Inside an earthed steel tray, a circuit board carries up to 400 V. Design the insulation between them. Datum: the tray's outer left, front, bottom corner; x right, y back, z up, in mm.

The tray is 82.5 wide outside, its sheet 0.91. The board spans x 5–77.5 from y 27, underside at z 5, with pins 1 mm below it and four screw heads 3.1 below it. Behind y 229 it carries only low voltage, and runs on beside the fan and out of the tray's back. Screw tips reach 4.0 in from both case sides. Round supports, 5.4 across, stand at (9.5, 31.5), (73, 31.5), (9.5, 63), (73, 95), (9, 161), (73.3, 161) and (41, 225). An earth terminal ends at y 24; a fan starts at y 231. The lid's own insulation is at z 38.7.

The right wall is open from y 4 to 59. Mains terminals behind the front panel need screening from it. A spring there swings in to x 78.2 at y 9, and further in ahead of that. Low-voltage leads run along the left wall at z 20–24 and enter at y 183.5. 100,000 a year.

One sheet of flame-retardant polycarbonate film, 0.4 thick, covers the floor and both sides. It is cut flat with a steel-rule die and folded hot, so no joint is left along the lower edges.

The sides stand 4.4 mm in from the case. That is 0.4 beyond the screw tips and leaves 0.2 to the board's edge. It also leaves a lane outside the film on the left for the low-voltage leads. They enter through a slot 5 wide, centred on y 183.5 and open at the top, so they can be laid in from above. The sides rise to z 38, under the lid's insulation.

The floor runs from y 25.5 to 229, between earth terminal and fan, with 6.0 holes over the supports. On the right side a flap continues forward to y 9 and screens the mains terminals from the open wall. It stops there because the spring would strike it further forward.

The part in CadQuery (millimetres):

```python
"""Liner."""

import cadquery as cq

W = 82.5
H = 40
T = 0.91                                            # the case's sheet, and its inner bend radius
CATCH_Y = 9
BOARD_Z = 5
BOARD_X = 5
STANDOFF_D, STANDOFFS = 5.4, ((9.5, 31.5), (73, 31.5), (9.5, 63), (73, 95), (9, 161), (73.3, 161), (41, 225), (69.5, 244.5))
LAMP_PLUG = (11, 183.5)
FILM, LINER_X, LINER_Y, LINER_H = 0.4, 4.4, (25.5, 229), 38
LANE_Z = 20                                         # the lamps' leads run outside the liner at this height


def block(x0, x1, y0, y1, z0, z1):
    return cq.Workplane("XY").box(x1 - x0, y1 - y0, z1 - z0, centered=False).translate((x0, y0, z0))


def trough(inset, radius):
    """Block with its two long bottom edges rounded."""
    x = LINER_X + inset
    return block(x, W - x, *LINER_Y, T + inset, LINER_H).edges("|Y and <Z").fillet(radius)


# Bent film; bends have an inner radius of its thickness
liner = trough(0, 2 * FILM).cut(trough(FILM, FILM))

# A flap screens the inlet's terminals from the latch window
liner = liner.union(block(W - LINER_X - FILM, W - LINER_X, CATCH_Y, LINER_Y[0], BOARD_Z, LINER_H))

# for the lamps' leads, on the output side
liner = liner.cut(block(0, BOARD_X, LAMP_PLUG[1] - 2.5, LAMP_PLUG[1] + 2.5, LANE_Z - 1, H))

standoff_holes = (
    cq.Workplane("XY", origin=(0, 0, T))
    .pushPoints(STANDOFFS)
    .circle((STANDOFF_D + 0.6) / 2)
    .extrude(FILM)
)
liner = liner.cut(standoff_holes)

result = liner
```
